- **Job:** close the rear of a robot joint's motor, hold the shaft's rear bearing, and carry the brake's solenoid.
- **Datum:** end face of the motor's carrier, z to the rear.
- **Carrier:** 87 mm outside, 76.06 mm bore. Four M3 studs on an 81.5 mm circle at 40°, 98°, 262° and 320° clamp the plate.
- **Bearing:** 42 mm outside, from z = -5.5 to 1.5. A ring in front, 55 mm across, clamps it with three M2.5 x 6 screws on a 49 mm circle from 0°; their heads bear at z = -0.3.
- **Brake ring:** 59 mm across, toothed, turns at z = 6.5 to 8. Loose motor leads pass outside it.
- **Solenoid:** 14 mm wide, base at z = 2, front at x = -30.5 mm; two M2 screws at x = -38.5, y = ±10 mm.
- **Load:** 90 N sideways on the solenoid's pin; about 200 N of thrust on the bearing, either way.
- **Number:** 600 a year.

Nearly every feature is round and shares the shaft's axis, so the plate is turned from aluminium 6061-T6; holes and one slot follow.

A 76.02 mm spigot, 1.5 mm long, centres it in the carrier. The bearing's 42 mm seat ends in a lip of 39.6 mm bore, which takes thrust to the rear; the clamping ring takes it to the front. The M2.5 heads are sunk, clear of the brake.

The plate is 3.5 mm thick at the studs. On its back stands a fence of 60.6 mm bore, 0.8 mm from the brake's teeth and as high as their rear face. It keeps loose leads out of them.

The solenoid lies in a slot 14.1 mm wide and 1.5 mm deep. When the pin catches a tooth, the slot's walls take the 90 N, not the two M2 screws.

The part in build123d (millimetres):

```python
"""Large rear plate. Here z = 0 is the joint's output face; the brief's datum, the end face of the motor's carrier, lies at z = 105.5."""

import math
from collections import namedtuple
from build123d import *

Screws = namedtuple("Screws", "m length count pcd start")  # a screw circle: thread, length, number, diameter, first angle
Bearing = namedtuple("Bearing", "bore od width")
Disc = namedtuple("Disc", "bore od thickness cone")  # a disc spring, and the height of its cone as fitted
Solenoid = namedtuple("Solenoid", "length width height pin ear_x ear_y")
SnapRing = namedtuple("SnapRing", "shaft groove od thickness")
CLEAR = {2: 2.4, 2.5: 2.9, 3: 3.4, 4: 4.5, 5: 5.5, 6: 6.6, 8: 9}
HEAD = {2: (3.8, 1.5), 2.5: (4.5, 2), 3: (5.5, 2.5), 4: (7, 3), 5: (8.5, 4), 6: (10, 5), 8: (13, 6)}  # ISO 4762: head, key
SEAT_LEAD = 0.3
NIP = 0.1
SLIP = 0.04
SLIDE = 0.1
BOND = 0.06
BUSH_PLAY = 0.08
UP = (Align.CENTER, Align.CENTER, Align.MIN)
SHOULDER_OFFSET = 148.4
WRIST_OFFSET = 110.7


class Large:
    """Joints 1 to 3. z runs from the output face toward the cap; the side port looks along -x."""
    name = "Large"
    r, barrel, wall, blend, neck = 60, 76, 5, 66, 6  # outer radius, output face to the port's axis, wall, inner bend, seat of the band
    port = SHOULDER_OFFSET - barrel
    slant, rim_bulge = 13, 0.62  # the cap's parting crosses the axis this far above the port's; the fullness of its outline
    cap_wall, crown_at, crown_tilt, crown_r, crown_bevel, crown_dome = 2.5, (5.5, 50), 12.5, 52, 5.5, 4.5
    cap_m, cap_screws = 3, ((57, 26, 3, 10), (-46, 40, 18, 25))  # down the slant, across, height of the seat, length
    # The drive inside
    roller, roller_z = Bearing(60, 90, 13), 9
    flange_d, flange_shoulder, port_grip, dowel = 82, 66, 8.5, 4
    port_screws = Screws(4, 16, 12, 72, 15)
    ring_d, ring_t, ring_screws = 110, 4, Screws(4, 12, 8, 100, 22.5)
    web_z, web_bore, seat_z = 23, 68, 34
    retainer_m, retainer_pitch, retainer_t, retainer_spigot = 54, 1, 2, 4
    gear_d, gear_w, gear_z, cup_d, cup_z, boss_d, boss_bore, boss_t = 85, 10, 46.5, 63.5, 24.5, 48, 26, 4
    gear_screws, cup_screws = Screws(4, 30, 12, 75, 15), Screws(6, 16, 10, 36, 0)
    mount_d, mount_z, mount_t, mount_m, mount_screw, mount_pcd = 99, 63.5, 4, 3, 10, 93
    tube_d, tube_bore, tube_flange_t = 22, 19, 3
    ball, seal, bush = Bearing(30, 42, 7), Bearing(30, 37, 4), Bearing(22, 25, 8)
    shaft_bore, cam_bore, abutment, press = 24, 28, 33, 0.05
    stator_d, stator_bore, rotor_bore, stack_z, stack, winding, stator_rim, overhang = 76, 56, 44, 72, 26, 4.5, 2, 0
    carrier_d, carrier_end, plate_top, fence_d = 87, 105.5, 109, 72
    keeper_d, keeper_z, keeper_screws = 55, 99, Screws(2.5, 6, 3, 49, 0)
    post_m, post_h, post_pcd, post_stud = 3, 10, 81.5, 10
    post_angles = (40, 98, 262, 320)  # uneven, so that plate and board fit one way only
    brake_d, brake_t, tooth_flank, lining_bore, pressure_t, solenoid = 59, 1.5, 13, 44, 0.8, Solenoid(18, 14, 10, 5, 8, 10)
    hub_t, hub_flats, track, out_track = 1.5, 33, (36, 43), 33
    disc, snap_ring = Disc(35.5, 51.5, 0.6, 0.3), SnapRing(35, 34, 38.4, 0.8)  # 135 N on two linings: each clutch is checked to slip at 2.1 to 2.5 N m
    board_d, board_flat, lead = 88, 38, 2


class Wrist:
    """Joints 4 to 6, laid out like the large ones."""
    name = "Wrist"
    r, barrel, wall, blend, neck = 39, 58, 4, 48, 4
    port = WRIST_OFFSET - barrel
    slant, rim_bulge = -2, 0.73
    cap_wall, crown_at, crown_tilt, crown_r, crown_bevel, crown_dome = 2, (1.5, 37), 11, 36.5, 4, 3.5
    cap_m, cap_screws = 2.5, ((43, 18.5, 3, 8), (-38, 21, 20, 25))
    # The drive inside
    roller, roller_z = Bearing(40, 65, 10), 6
    flange_d, flange_shoulder, port_grip, dowel = 58, 45, 7, 3
    port_screws = Screws(3, 12, 8, 50, 22.5)
    ring_d, ring_t, ring_screws = 74.6, 3, Screws(2.5, 8, 8, 70, 22.5)
    web_z, web_bore, seat_z = 17, 48, 25.5
    retainer_m, retainer_pitch, retainer_t, retainer_spigot = 36, 0.75, 1.5, 3
    gear_d, gear_w, gear_z, cup_d, cup_z, boss_d, boss_bore, boss_t = 60, 6.5, 38, 43.2, 18, 32, 16, 3
    gear_screws, cup_screws = Screws(3, 25, 12, 54, 15), Screws(4, 12, 8, 24, 0)
    mount_d, mount_z, mount_t, mount_m, mount_screw, mount_pcd = 68, 50, 3, 2, 8, 64.2
    tube_d, tube_bore, tube_flange_t = 12, 9.5, 2.5
    ball, seal, bush = Bearing(17, 26, 5), Bearing(17, 23, 3), Bearing(12, 14, 6)
    shaft_bore, cam_bore, abutment, press = 13, 16, 19.5, 0.04
    stator_d, stator_bore, rotor_bore, stack_z, stack, winding, stator_rim, overhang = 50, 35, 26, 56.5, 14, 4, 1.6, 1
    carrier_d, carrier_end, plate_top, fence_d = 60, 77.5, 81, 48
    keeper_d, keeper_z, keeper_screws = 36, 72.5, Screws(2, 6, 3, 32, 0)
    post_m, post_h, post_pcd, post_stud = 2.5, 8, 55, 8
    post_angles = (40, 105, 255, 320)
    brake_d, brake_t, tooth_flank, lining_bore, pressure_t, solenoid = 40, 1, 15, 27, 0.5, Solenoid(16, 12, 8, 4, 5.5, 9)
    hub_t, hub_flats, track, out_track = 1, 19, (25, 31), 22
    disc, snap_ring = Disc(20.4, 31.7, 0.35, 0.2), SnapRing(20, 19.3, 22.6, 0.6)  # 47 N on two linings: each clutch is checked to slip at 0.45 to 0.54 N m
    board_d, board_flat, lead = 61, 27, 1.4


LIP = 2
BOARD_T = 1.6
MOUNT_ANGLES = (32.5, 97.5, -32.5, -97.5)
MOUNT_DOWEL_ANGLE = 65
KEEPER_T = 3
BEARING_LIP = 2.4
TOOTH_H = 3.5
LINING_T = 0.5
FENCE_GAP = 0.8
SOLENOID_SINK = 1.5
SLOT_CORNER = 3.5
ENCODER_STEP, ENCODER_SCREW = 0.8, 2  # the output ring's shoulder on the cable tube, and the thread and length of its set screw
BUS_PLUG = (11, 13, 5)
BRAKE_PLUG = (5, 5, 3.4)


def polar(d, angles):
    """The places (x, y) at these angles on a circle."""
    return [(d / 2 * math.cos(math.radians(a)), d / 2 * math.sin(math.radians(a))) for a in angles]


for m in (Large, Wrist):  # the levels that follow from the sizes above
    m.roller_end = m.roller_z + m.roller.width
    m.journal_end = m.roller_end - m.retainer_spigot
    m.tube_flange_z = m.cup_z + m.boss_t
    m.gear_end = m.gear_z + m.gear_w
    m.cam_z = (m.gear_z + 0.3, m.gear_end - 0.3)
    m.mouth = m.ring_d + 0.6
    m.recess = m.gear_screws.pcd + 2 * m.gear_screws.m
    m.back_face = m.port_screws.pcd + m.port_screws.m + 4
    m.carrier_z = m.gear_end + m.gear_screws.m + 0.5
    m.seal_z = m.gear_end + 0.5
    m.tube_seal, m.tube_seal_z = Bearing(m.tube_d - BUSH_PLAY, m.cam_bore, m.seal.width), m.gear_z - m.seal.width
    m.front_ball_z = m.seal_z + m.seal.width + 0.5
    m.stack_end = m.stack_z + m.stack
    m.rotor_z = (m.stack_z - m.overhang, m.stack_end + m.overhang)
    m.lead_z = m.stack_end + m.winding - 1.5
    m.notch_z = m.lead_z - 1.5
    m.rear_ball_z = m.plate_top - LIP - m.ball.width
    m.keeper_end = m.keeper_z + KEEPER_T
    m.keeper_seat = m.keeper_z + 0.2 + m.keeper_screws.length
    m.board_z = m.plate_top + m.post_h
    m.shaft_end = m.board_z - 3.5
    m.encoder_z, m.encoder_screw_z, m.tube_end = m.shaft_end + 0.5, m.board_z - 0.7, m.board_z + 1.2
    m.encoder_hub = m.tube_d - ENCODER_STEP + 2 * ENCODER_SCREW
    m.clutch_d, m.hub_face = m.brake_d - 2 * TOOTH_H, m.shaft_end - m.hub_t
    m.brake_end = m.hub_face - LINING_T
    m.brake_z = m.brake_end - m.brake_t
    m.pressure_z = m.brake_z - LINING_T - m.pressure_t
    m.disc_z = m.pressure_z - m.disc.thickness - m.disc.cone
    m.board_top = m.board_z + BOARD_T
    m.board_bore = m.tube_d + 4
    m.solenoid_x, m.solenoid_z = -m.brake_d / 2 - 1, m.plate_top - SOLENOID_SINK
    m.motor_pads_x = m.brake_d / 2 + 2.8
    m.motor_plug_x = m.motor_pads_x + 2
    m.posts, m.mount_spots, m.mount_dowel = polar(m.post_pcd, m.post_angles), polar(m.mount_pcd, MOUNT_ANGLES), polar(m.mount_pcd, [MOUNT_DOWEL_ANGLE])
    m.gear_dowel = [(-m.gear_screws.pcd / 2, 0)]
    m.ears = [(m.solenoid_x - m.solenoid.ear_x, side * m.solenoid.ear_y) for side in (1, -1)]
    m.port_face = Plane((-m.port, 0, m.barrel), x_dir=(0, 0, 1), z_dir=(-1, 0, 0))
    m.parting = Plane((m.slant / 2, 0, m.barrel + m.slant / 2), x_dir=(1, 0, -1), z_dir=(1, 0, 1))
    m.rim = ((m.r - m.slant / 2) * math.sqrt(2), math.sqrt(m.r ** 2 - max(m.slant, 0) ** 2 / 2))
    m.board_notch = (m.board_z + BOARD_T / 2 - m.barrel + m.cap_screws[1][0] * math.sqrt(2), m.cap_screws[1][1], 2 * m.cap_m + 1.5)
    m.read_head_x = m.out_track / 2 + 1
    m.tube_plug = (0, m.board_bore / 2 + 3 + BUS_PLUG[0] / 2)
    m.port_plug = (6.5 - m.board_d / 2 + BUS_PLUG[0] / 2, -7)
    m.brake_plug = (2 - m.board_d / 2 + BRAKE_PLUG[0] / 2, 4)


def half_section(*corners):
    """Half section of a round piece through corners (diameter, z). A third number chamfers that corner or, if negative, rounds it."""
    with BuildSketch(Plane.XZ) as section:
        with BuildLine():
            Polyline([(c[0] / 2, c[1]) for c in corners], close=True)
        make_face()
        for d, z, size in (c for c in corners if len(c) == 3):
            corner = section.vertices().sort_by_distance((d / 2, z, 0))[0]
            if size > 0:
                chamfer(corner, size)
            else:
                fillet(corner, -size)
    return section.sketch


def spots(screws):
    """The places (x, y) of a screw circle."""
    return polar(screws.pcd, [screws.start + 360 * k / screws.count for k in range(screws.count)])


def holes(places, d, z0, z1, plane=Plane.XY):
    """Cuts holes from z0 to z1 above a plane into the part that is being built."""
    with Locations(plane), Locations([(x, y, min(z0, z1)) for x, y in places]):
        Cylinder(d / 2, abs(z1 - z0), align=UP, mode=Mode.SUBTRACT)


def rear_plate_section(m):
    """The fence on its back keeps the leads from the brake's teeth."""
    spigot, start, low, lip, fence = m.stator_d + BOND - SLIP, m.keeper_end + NIP, m.carrier_end - 1.5, m.ball.od - BEARING_LIP, m.brake_d + 2 * FENCE_GAP
    return half_section((m.ball.od, start, SEAT_LEAD), (m.keeper_d, start), (m.keeper_d, low), (spigot, low, 0.3), (spigot, m.carrier_end), (m.carrier_d, m.carrier_end),
                        (m.carrier_d, m.plate_top), (m.fence_d, m.plate_top), (m.fence_d, m.brake_end, 0.3), (fence, m.brake_end, 0.3), (fence, m.plate_top),
                        (lip, m.plate_top), (lip, m.plate_top - LIP), (m.ball.od, m.plate_top - LIP))


m = Large

with BuildPart() as part:
    revolve(rear_plate_section(m), Axis.Z)
    holes(m.posts, CLEAR[m.post_m], m.carrier_end, m.plate_top)
    holes(m.ears, 2, m.carrier_end, m.plate_top)
    holes(spots(m.keeper_screws), CLEAR[m.keeper_screws.m], m.keeper_end, m.plate_top)
    holes(spots(m.keeper_screws), HEAD[m.keeper_screws.m][0] + 0.4, m.keeper_seat, m.plate_top)
    with BuildSketch(Plane.XY.offset(m.solenoid_z)):  # the solenoid's slot, whose walls take the blow on the pin
        with Locations((m.solenoid_x + SLOT_CORNER, 0)):
            RectangleRounded(30, m.solenoid.width + SLIDE, SLOT_CORNER, align=(Align.MAX, Align.CENTER))
    extrude(amount=m.solenoid.height, mode=Mode.SUBTRACT)

result = part.part
```
